Design the front panel of the roof band on the minibus's left side. It fills the space between the side glass and the roof and holds one camera pod. Coordinates are (distance from the middle of the bus, front negative; height above the road).

- Front: the corner panel starts at -2,101 at its back; its edge slants away to -2,110 at its face.
- Below: the glass ends at 2,155.
- Rear: a slanted pane's edge runs from (148, 2,159) to (283, 2,288). Above it the next panel starts at 283.
- Top: the roof's edge, 2,583.
- Behind: frame rails at 2,265 to 2,335 and 2,530 to 2,580, leaning in by 1.75 degrees.
- The glass is 6 mm thick with its back 4 mm off the frame; finish flush with it.
- The pod's cup is 42 mm square with 7 mm corners, centred at (-670, 2,482), with a 14 mm rim outside.

It sees sun, rain and -20 to +40 °C. Ten are needed yearly.

Every edge is straight and the face is flat, so a router cuts the whole outline from 6 mm ABS. A laser would char so thick an edge and give off toxic fumes. With a 4 mm polyurethane bead behind it, the black-painted face is flush with the glass.

The panel is 421 mm high, 2,240 mm long at the bottom and 2,379 mm at the top. Its rear edge follows the slanted pane up to 2,292 and then rises upright, 4 mm from the next panel. The camera hole is 44 mm square, 1 mm clear of the cup all round, and the rim hides the gap.

Two weak spots remain. Below the lower rail's bead about 117 mm of panel hangs free, so a hard push there will flex it. And in the sun the black panel can reach about 75 °C, 55 K over a 20 °C workshop. It then grows up to 11.8 mm, or 5.9 mm at each end, and its neighbours grow toward it by about 1 mm at the front and 3.6 mm at the rear. The front joint is only 1 mm at the back and the upright rear joint 4 mm, so both would close. Wider joints alone won't do: sealant can't follow so much movement, and 5.9 mm shears the 4 mm bead by one and a half times its thickness. Before they are made, this panel and the next one to the rear need changing to 6 mm aluminium composite sheet, also routed and black. It grows about a quarter as much, 1.6 mm at each end here and 1.0 mm at the next panel's. The joints still need opening to 8 mm and 10 mm, with the front edge at -2,093 and the upright rear edge at 273. Each then closes by about 2.6 mm, at most a third of its width, and needs a sealant rated for 35% movement.

The model, in CadQuery:

```python
"""Left front band, lying flat: X runs rearward from the middle of the bus, Y up the leaning side from 275 mm above the road, and Z outward from the panel's back."""

from math import cos, radians
import cadquery as cq

LEAN = 1.75                                       # of the sides, degrees
SILL_TOP = 275
GLASS = 6
SEAM = 4
GLASS_TOP = 2288
GLASS_STEP = 2155
BAND_TOP = 2580
BAND_Y = 2100
SLANT_SEAM = ((-872, 1185), (350, 2356))
SENSOR_Z = 2462
SIDE_CAMERA_Y = -670
SIDE_CAMERA_WINDOW = (42, 42)                     # width, height


def at(y, z):
    """A point of the leaning side, laid flat."""
    return y, (z - SILL_TOP) / cos(radians(LEAN))


def seam_y(line, z):
    (y0, z0), (y1, z1) = line
    return y0 + (y1 - y0) * (z - z0) / (z1 - z0)


low = GLASS_STEP + SEAM
high = GLASS_TOP + SEAM
corners = [
    (-BAND_Y, low),
    (seam_y(SLANT_SEAM, low) - SEAM, low),
    (seam_y(SLANT_SEAM, high) - SEAM, high),
    (seam_y(SLANT_SEAM, high) - SEAM, BAND_TOP),
    (-BAND_Y, BAND_TOP),
]

# the hole in the band that the side camera's cup passes
w, h = SIDE_CAMERA_WINDOW
pod_window = (
    cq.Workplane("XY")
    .center(*at(SIDE_CAMERA_Y, SENSOR_Z + 20))
    .rect(w + 2, h + 2)
    .extrude(GLASS)
    .edges("|Z")
    .fillet(8)
)

result = (
    cq.Workplane("XY")
    .polyline([at(*corner) for corner in corners])
    .close()
    .extrude(GLASS)
    .cut(pod_window)
)
```
